The flat bottom plate of a drone's frame has large openings under its wiring. This part closes them from below and carries the spray manifold. Angles are from the aircraft's right, radii from its centre.

- Openings reach out to radius 116
- Six M5 screws at radius 141, at 45, 90, 135, 225, 270 and 315°; each passes a bought metal sleeve, 8 mm outside with a 14 mm head, that takes the clamping force
- Manifold: about 0.4 kg with its fittings, 46 high, held under the part by three M4 screws at radius 17, at 0, 120 and 240°; their heads are inside
- The tank's top is 63 mm below the plate
- Two 22 mm tubes that carry the battery trays cross under the part from left to right, 89 mm ahead of the centre and 89 mm behind it; their tops are 14.8 mm below the plate
- A drain valve for a 5 mm hole, at radius 70, 0°
- Wet, sunny, up to 40 °C
- 200 a year

With 200 a year and an open, shallow shape, I vacuum-form it from ASA, which stands sun. Rim and holes are routed and drilled afterwards.

It is an octagonal pan with a flat rim, 304 mm across flats and 2 mm thick. The pan starts at 128 mm from the centre, so it clears the openings, and is 12 mm deep. That leaves 10 mm inside for screw heads. The manifold then ends 58 mm below the plate, 5 mm above the tank. The tray tubes are closer: the pan's floor passes 2.8 mm above them, so a pan 3 mm deeper would touch. Its sides slope gently inward to a floor 232 mm across, with large corner radii, so the sheet doesn't thin much.

The rim's holes are 9.5 mm round 8 mm sleeves. Between ASA and aluminium, 40 K moves a hole at radius 141 by about 0.4 mm, and the play is 0.75. The drain sits in the pan's floor, its lowest level.

CAD program (CadQuery, mm):

```python
"""Lower cover."""

import math
import cadquery as cq

CLEAR = {3: 3.4, 4: 4.5, 5: 5.5, 6: 6.6}


def polar(radius, angle):
    """A point at a radius along the ray at that angle."""
    return radius * math.cos(math.radians(angle)), radius * math.sin(math.radians(angle))


HOOD_WALL = 2
BELLY_FLAT, BELLY_DEEP, BELLY_PAN = 152, 12, (128, 116)  # lower cover
SPACER_R = 141
INNER_SPACERS = [polar(SPACER_R, a) for a in (45, 90, 135, 225, 270, 315)]
MANIFOLD_SCREWS = [polar(17, a) for a in (0, 120, 240)]
DRAIN_X, VENT_D = 70, 5
LIMITER_D = 8


def octagon(flat):
    """An octagon with flats at that distance from its centre, one of them facing +x."""
    return cq.Sketch().regularPolygon(flat / math.cos(math.pi / 8), 8, 22.5)


def belly_pan(skin):
    """The pan of the lower cover, upside down, as a solid."""
    rims = [
        octagon(flat + skin * 0.36)
        .vertices()
        .fillet(30 + flat - BELLY_PAN[1])
        .moved(cq.Location(cq.Vector(0, 0, z + skin)))
        for flat, z in zip(BELLY_PAN, (HOOD_WALL, BELLY_DEEP))
    ]
    return cq.Workplane("XY").placeSketch(*rims).loft(ruled=True)


cover = (
    cq.Workplane("XY")
    .placeSketch(octagon(BELLY_FLAT))
    .extrude(HOOD_WALL)
    .union(belly_pan(0))
    .cut(belly_pan(-HOOD_WALL))
)

result = (
    cover.copyWorkplane(cq.Workplane("XY", origin=(0, 0, BELLY_DEEP)))
    .pushPoints(INNER_SPACERS)
    .hole(LIMITER_D + 1.5)
    .pushPoints(MANIFOLD_SCREWS)
    .hole(CLEAR[4])
    .pushPoints([(DRAIN_X, 0)])
    .hole(VENT_D)
)
```
